Each end of our power track needs a clean landing for the joint's earth strap. The strap is slotted, up to 3 mm thick, and is clamped by two M6 bolts at 32 mm centres under 14 mm washers, at about 6 kN each.

Your part lies between the strap and two flat aluminium bosses, each about 14 mm across, centred on the bolts. It passes earth current between them and stays on the track when the strap comes off. There is 50 mm between the hanger rails at either side, centred on the bolts. An end plate stands 12 mm from the bolts' line and rises 1.5 mm above the bosses, and the strap passes over it; the other way there is 35 mm free. Indoor air, 40,000 a year, handled bare-handed.

A flat plate does all of this, so it is pierced and blanked from 2 mm copper in one stroke. That thickness lifts the strap 0.5 clear of the end plate's top. Tin, 8 µm thick, keeps the copper from corroding the aluminium bosses and gives the strap a face that stays clean.

It measures 48 x 30, which leaves 1 mm to each rail. The two 6.6 holes stand 3.5 off the middle of the short side, because the end plate is near: the edge there comes 11.5 from the bolts' line and clears the plate by 0.5. The least metal between a hole and an edge is 4.7, well over the 3 that a clean blank needs at this thickness. Corners are rounded 2 and the blank is tumbled, for the hands that fit the strap.

The part in OpenSCAD (millimetres):

```openscad
// Bonding pad. The joint pack's slotted earth strap, up to 3 thick, is bolted on it, M6 to ISO 262.

$fn = 96;

pad_w = 48;
pad_l = 30;
pad_t = 2;
pad_r = 2;
pad_hole = 6.6;
pad_y = 15.5;
bolt_x = 16;
bolt_y = 12;
sides = [-1, 1];
eps = 0.01;

module pad() {
    linear_extrude(pad_t)
        offset(r = pad_r)
            square([pad_w - 2 * pad_r, pad_l - 2 * pad_r], center = true);
}

module holes() {
    for (side = sides)
        translate([side * bolt_x, bolt_y - pad_y, -eps])
            cylinder(d = pad_hole, h = pad_t + 2 * eps);
}

difference() {
    pad();
    holes();
}
```
